Eight of these stand out from the flanks of a machinery skate, four a side, and hold the loose 14 mm pins that couple a side support to it. The pin runs parallel to the skate's 10 mm thick steel side plate, with its axis 15 mm off the plate's outer face, and must slide in by hand through two lugs 62 mm apart. A shove on the support can put 3 kN on one lug in any direction square to the pin; the skate works indoors on dusty floors, and 2,400 lugs are needed a year.

Each lug must hold a pin 15 mm off a plate and take 3 kN. I cut it by laser from 12 mm S355 and weld it into the side plate.

The end is a 13 mm radius around a 14.5 mm hole, which gives a hand-fitted pin 0.5 mm of play. The 5.75 mm walls beside the hole see 3,000/(2 x 5.75 x 12) = 22 MPa under a straight pull.

A tab 12 mm high enters a slot in the side plate, so the lug locates itself. It is 9 mm long in a 10 mm plate, and the last millimetre leaves room for the weld on the inside. The 26 mm high shoulder bears on the outer face. When the pin presses up or down, the tab is pulled with 3 kN x 15/13 = 3.5 kN, or 24 MPa.

The holes of one side are drilled in line after welding, since welding heat would shift finished ones and the pin would bind.

CAD program (build123d, mm):

```python
"""Lug.

The origin lies on the pin's axis, which runs along z; the side plate's outer face is at x = -15.
SIDE_X (middle of the side plate) and LUG_X (pin's axis) are measured from the skate's middle.
"""

from build123d import *

PLATE = 10
SIDE_X = 287
LUG_T = 12
LUG_R = 13
LUG_X = 307
LUG_HOLE = 14.5
LUG_TAB = 12  # height of the tab, which is welded from inside the side plate
SIDE_FACE = SIDE_X + PLATE / 2


def span(x0, x1, y0, y1):
    """A rectangle between limits."""
    return Pos((x0 + x1) / 2, (y0 + y1) / 2) * Face.make_rect(abs(x1 - x0), abs(y1 - y0))


root = SIDE_FACE - LUG_X
with BuildPart() as lug:
    with BuildSketch():
        Circle(LUG_R)
        add(span(root - LUG_R, root, -LUG_R, LUG_R), mode=Mode.SUBTRACT)
        add([span(root, 0, -LUG_R, LUG_R), span(root - PLATE + 1, root, -LUG_TAB / 2, LUG_TAB / 2)])
        Circle(LUG_HOLE / 2, mode=Mode.SUBTRACT)
    extrude(amount=LUG_T)

result = lug.part
```
